This is the hull of a small six-wheeled rover, hung between two rockers. Datum: midway on the rocker axis, x rearward, z up.

- Rockers: 10 mm square beams, inner faces at y ±46, horns beyond y ±52. Each turns on a 4 mm sleeve gripped for 5.8 mm inward from y ±45, with an M3 lock nut (5.5 x 4) behind; the screw ends 5 mm past the sleeve. Swing ends at ±20°.
- Cross bar: upright 4 mm sleeve at x 30, nut face at z 22.8, bar's underside at z 27.6.
- Also carried: a 70 x 50 board rising rearward at 25° from x −40.6, z 20.4; two 43 x 21 converters with 3 mm holes; a strapped 56 x 14 x 29 battery; a switch behind.

A 10 N push on any edge puts up to 15 N fore and aft on the bar's pivot. The van reaches 50 °C. We build 50 a year.

An open tub, 90 x 90 x 30 mm, is printed floor down in PETG, since PLA is close to softening at 50 °C. Walls are 3 mm and the floor 1.6 mm.

A 3 mm wall can't grip 5.8 mm of sleeve, so a boss stands behind each pivot. Its nut drops into a slot from above, and the screw ends in a blind hole. The seats are reamed to 3.97 mm for a press fit.

A wedge with 20° flanks above each pivot stops the rocker. It stands out 5 mm, which leaves 2 mm to the horn.

The bar's bridge is 10 mm wide and 3 mm thick. At mid-span 15 x 84/4 = 315 N·mm gives about 6 MPa.

Converters sit on posts; the post under the bridge has a peg, because no screwdriver reaches it. A rail and two gussets carry the sloping board, and a cradle with two floor slots takes the battery and strap. Bridge, wedges and gusset noses need print support.

The part in CadQuery (millimetres):

```python
"""Body."""

import math
import cadquery as cq

BORE_LEAD_IN = 0.5
EDGE_BREAK = 0.5
ROCK_RANGE = 20  # either way from level
M3_CLEAR = 3.4
NUT_AF, NUT_H = 5.5, 4  # ISO 10511 M3
NUT_PLAY = 0.2
WASHER_T = 0.8
TAPPING_PILOT = 1.9
PIVOT_SEAT = 3.97
PIVOT_L = 17
PIVOT_SCREW_L = 22
BAR_PIVOT_L = 9
END_PLAY = 0.2  # what the sleeve's length leaves at each face of the piece that swings
BODY_L, BODY_W, BODY_BOTTOM, BODY_TOP = 90, 90, -9, 21
WALL = 3
FLOOR = 1.6
FLOOR_TOP = BODY_BOTTOM + FLOOR
BRIDGE_X, BRIDGE_W, BRIDGE_TOP, BRIDGE_T = 30, 10, 27, 3
BRIDGE_PAD_D, BRIDGE_PAD_T = 7, 0.4  # the bar rides on this pad
PIVOT_BOSS_W, NUT_BACK = 11, 1.2  # the wall behind a nut keeps it in its slot
TIP_ROOM, TIP_COVER = 0.5, 0.8  # a rocker's screw ends in a blind hole, walled off from the battery
STOP_W, STOP_OUT, STOP_TOP = 16, 5, 13  # wedge above each rocker, behind its horn
SWITCH_PAD, SWITCH_LEDGE = 2, 4
SWITCH_WAY, SWITCH_WAY_AT = 6, (-10, 1)  # hole for the switch leads, y and z
GAP = WASHER_T + END_PLAY
BEAM = 10  # square section
PIVOT_SUNK = PIVOT_L - GAP - BEAM - END_PLAY  # of a rocker's sleeve, in the tub's wall and the boss behind it
TIP_HOLE = PIVOT_SCREW_L - PIVOT_L + TIP_ROOM
PIVOT_BOSS_T = PIVOT_SUNK + TIP_HOLE + TIP_COVER - WALL
BAR_T = 4
BAR_Z = BRIDGE_TOP + BRIDGE_PAD_T + END_PLAY + BAR_T / 2
BAR_NUT_Z = BAR_Z + BAR_T / 2 + END_PLAY - BAR_PIVOT_L
PITCH = 2.54
BOARD_T = 1.6
CARRIER_L, CARRIER_W, CARRIER_TILT, CARRIER_AT = 70, 50, 25, (-40.6, -32, 20.4)
COLUMNS = 24
ROWS = 18
CARRIER_SCREWS = [(0, 14), (4, 14)]  # column and row: beside the controller, so that it is plugged in on the bench
RAIL_L, RAIL_H, RAIL_FOOT, NOSE = 4, 2, 14, 1
GUSSET_L, GUSSET_H, GUSSET_KNEE = 22, 6.5, (-29.5, 18.8)
GUSSETS = [(16, 29), (33.5, 42)]  # from and to across the board: under the controller's middle, and under the screws
PILOT_DEEP = 7.4
BUCK_Z = 9.4
BUCK_HOLES = [(-15, 8), (15, -8)]
BUCK_AT = [(16.5, 6, 0), (-18, -5, 90)]  # 6 V for the motors, 5 V for the controller: x, y, turn
BUCK_HOLE, POST_D = 3, 6
BATTERY_L = 56
BATTERY_T = 14
BATTERY_AT = (-13, 25.5)
CRADLE_H, CRADLE_T, CRADLE_PLAY, STRAP_W, STRAP_T = 8, 1.6, 0.3, 10, 1
SWITCH_BODY_L = 18.9
SWITCH_BODY_W = 12.7
SWITCH_DEPTH = 12.5
SWITCH_AT = (BODY_L / 2 + SWITCH_PAD + SWITCH_BODY_W / 2, -7, 22.1)


def grid(column, row):
    """A hole of the carrier's 2.54 mm grid."""
    return CARRIER_L / 2 + (column - (COLUMNS - 1) / 2) * PITCH, CARRIER_W / 2 + (row - (ROWS - 1) / 2) * PITCH


def buck_point(buck, hole):
    """A hole of a step-down module, in x and y of the body."""
    x, y, turn = buck
    c, s = math.cos(math.radians(turn)), math.sin(math.radians(turn))
    return x + hole[0] * c - hole[1] * s, y + hole[0] * s + hole[1] * c


CARRIER = cq.Workplane("XY", origin=CARRIER_AT).transformed(rotate=(0, -CARRIER_TILT, 0))
BUCK_PEG = buck_point(BUCK_AT[0], BUCK_HOLES[1])  # under the bridge no driver reaches, so this post has a peg
BUCK_SCREWS = [buck_point(BUCK_AT[0], BUCK_HOLES[0]), *(buck_point(BUCK_AT[1], hole) for hole in BUCK_HOLES)]


def bore(d, deep):
    """A hole down from z = 0, with its lead-in."""
    return (
        cq.Workplane("XZ")
        .polyline([(0, 0), (d / 2 + BORE_LEAD_IN, 0), (d / 2, -BORE_LEAD_IN), (d / 2, -deep), (0, -deep)])
        .close()
        .revolve(360, (0, 0), (0, 1))
    )


def nut_slot(mouth):
    """Room for a nut that bears on z = 0 from below. It is pushed in from y = mouth, and the slot holds it by its flats."""
    wide, high = NUT_AF + NUT_PLAY, NUT_H + NUT_PLAY
    half, corner = wide / 2, wide / math.sqrt(3)
    return (
        cq.Workplane("XY")
        .polyline([
            (0, -corner),
            (half, -corner / 2),
            (half, mouth - BORE_LEAD_IN),
            (half + BORE_LEAD_IN, mouth),
            (-half - BORE_LEAD_IN, mouth),
            (-half, mouth - BORE_LEAD_IN),
            (-half, -corner / 2),
        ])
        .close()
        .extrude(-high)
    )


body = (
    cq.Workplane("XY", origin=(0, 0, BODY_BOTTOM))
    .box(BODY_L, BODY_W, BODY_TOP - BODY_BOTTOM, centered=(True, True, False))
    .edges("|Z or <Z")
    .chamfer(EDGE_BREAK)
)
# bridge for the differential bar
body = body.union(
    cq.Workplane("XY", origin=(BRIDGE_X, 0, BODY_TOP)).rect(BRIDGE_W, BODY_W).extrude(BRIDGE_TOP - BODY_TOP)
)
body = body.cut(
    cq.Workplane("XY", origin=(0, 0, FLOOR_TOP))
    .rect(BODY_L - 2 * WALL, BODY_W - 2 * WALL)
    .extrude(BRIDGE_TOP - BRIDGE_T - FLOOR_TOP)
)
# boss for the bar's sleeve and nut
boss = BRIDGE_TOP - BAR_NUT_Z + NUT_H + NUT_PLAY + NUT_BACK
bridge_top = cq.Workplane("XY", origin=(BRIDGE_X, 0, BRIDGE_TOP))
body = body.union(bridge_top.rect(BRIDGE_W, BRIDGE_W).extrude(-boss))
body = body.union(bridge_top.circle(BRIDGE_PAD_D / 2).extrude(BRIDGE_PAD_T))
body = body.cut(
    bore(PIVOT_SEAT, BRIDGE_TOP + BRIDGE_PAD_T - BAR_NUT_Z).translate((BRIDGE_X, 0, BRIDGE_TOP + BRIDGE_PAD_T))
)
# its slot opens toward the front
body = body.cut(nut_slot(BRIDGE_W / 2).rotate((0, 0, 0), (0, 0, 1), 90).translate((BRIDGE_X, 0, BAR_NUT_Z)))
body = body.cut(
    cq.Workplane("XY", origin=(BRIDGE_X, 0, BAR_NUT_Z)).circle(M3_CLEAR / 2).extrude(-(NUT_H + NUT_PLAY + NUT_BACK))
)

ridge, rise = BEAM / 2 / math.cos(math.radians(ROCK_RANGE)), STOP_W / 2 * math.tan(math.radians(ROCK_RANGE))
# the rocker lands on either flank of this wedge
wedge = (
    cq.Workplane("XZ", origin=(0, -BODY_W / 2, 0))
    .polyline([
        (0, ridge),
        (STOP_W / 2, ridge + rise),
        (STOP_W / 4, STOP_TOP),
        (-STOP_W / 4, STOP_TOP),
        (-STOP_W / 2, ridge + rise),
    ])
    .close()
    .extrude(STOP_OUT)
)
# pivot boss; its nut drops in from above
pivot_boss = (
    cq.Workplane("XZ", origin=(0, -BODY_W / 2 + WALL, 0))
    .center(0, (PIVOT_BOSS_W / 2 + FLOOR_TOP) / 2)
    .rect(PIVOT_BOSS_W, PIVOT_BOSS_W / 2 - FLOOR_TOP)
    .extrude(-PIVOT_BOSS_T)
)
pivot_hole = (
    bore(PIVOT_SEAT, PIVOT_SUNK)
    .union(nut_slot(PIVOT_BOSS_W / 2).translate((0, 0, -PIVOT_SUNK)))
    .union(cq.Workplane("XY", origin=(0, 0, -PIVOT_SUNK)).circle(M3_CLEAR / 2).extrude(-TIP_HOLE))
    .rotate((0, 0, 0), (1, 0, 0), 90)
    .translate((0, -BODY_W / 2, 0))
)
for turn in (0, 180):
    body = body.union(wedge.rotate((0, 0, 0), (0, 0, 1), turn))
    body = body.union(pivot_boss.rotate((0, 0, 0), (0, 0, 1), turn))
    body = body.cut(pivot_hole.rotate((0, 0, 0), (0, 0, 1), turn))

# a sloping rail on the front wall and two gussets that stand on the floor carry the perfboard
front = -BODY_L / 2 + WALL
foot_x, foot_y, foot_z = CARRIER_AT
rail = (RAIL_L, RAIL_H, CARRIER_W / 2, CARRIER_W, [(front, RAIL_FOOT)])
gussets = [
    (GUSSET_L, GUSSET_H, (y0 + y1) / 2, y1 - y0, [(front, FLOOR_TOP), (GUSSET_KNEE[0], FLOOR_TOP), GUSSET_KNEE])
    for y0, y1 in GUSSETS
]
for reach, high, y, width, below in (rail, *gussets):
    tip = CARRIER.plane.toWorldCoords((reach, 0))
    body = body.union(
        cq.Workplane("XZ", origin=(0, foot_y + y, 0))
        .polyline([
            (front, foot_z),
            *below,
            (tip.x + NOSE, tip.z - high),
            (tip.x + NOSE, tip.z),
            (tip.x, tip.z),
            (foot_x, foot_z),
        ])
        .close()
        .extrude(width / 2, both=True)
    )
body = body.cut(
    CARRIER.pushPoints([grid(*at) for at in CARRIER_SCREWS]).circle(TAPPING_PILOT / 2).extrude(-PILOT_DEEP)
)

# posts for the step-down modules
bucks = cq.Workplane("XY", origin=(0, 0, BUCK_Z))
body = body.union(bucks.pushPoints([BUCK_PEG, *BUCK_SCREWS]).circle(POST_D / 2).extrude(-(BUCK_Z - FLOOR_TOP)))
body = body.cut(bucks.pushPoints(BUCK_SCREWS).circle(TAPPING_PILOT / 2).extrude(-PILOT_DEEP))
body = body.union(bucks.pushPoints([BUCK_PEG]).circle(BUCK_HOLE / 2 - 0.15).extrude(BOARD_T))

# battery cradle, open at the strap
battery = cq.Workplane("XY", origin=(*BATTERY_AT, FLOOR_TOP))
cradle = (
    battery
    .rect(BATTERY_L + 2 * (CRADLE_PLAY + CRADLE_T), BATTERY_T + 2 * (CRADLE_PLAY + CRADLE_T))
    .extrude(CRADLE_H)
    .cut(battery.rect(BATTERY_L + 2 * CRADLE_PLAY, BATTERY_T + 2 * CRADLE_PLAY).extrude(CRADLE_H))
    .cut(battery.rect(BATTERY_L - 2 * CRADLE_H, BODY_W).extrude(CRADLE_H))
)
body = body.union(cradle)
body = body.cut(
    cq.Workplane("XY", origin=(*BATTERY_AT, BODY_BOTTOM))
    .rarray(1, BATTERY_T + 2 * STRAP_T, 1, 2)
    .rect(STRAP_W + 1, 2 * STRAP_T)
    .extrude(FLOOR)
)

# pad and ledge behind the switch
rear, seat = BODY_L / 2, SWITCH_AT[2] - SWITCH_DEPTH
out = SWITCH_PAD + SWITCH_LEDGE / 2
body = body.union(
    cq.Workplane("XZ", origin=(0, SWITCH_AT[1], 0))
    .polyline([
        (rear, BODY_TOP - WALL),
        (rear, seat - 1 - out),
        (rear + out, seat - 1),
        (rear + out, seat),
        (rear + SWITCH_PAD, seat),
        (rear + SWITCH_PAD, BODY_TOP - WALL),
    ])
    .close()
    .extrude(SWITCH_BODY_L / 2, both=True)
)
body = body.cut(cq.Workplane("YZ", origin=(rear, *SWITCH_WAY_AT)).circle(SWITCH_WAY / 2).extrude(-WALL))

result = body
```
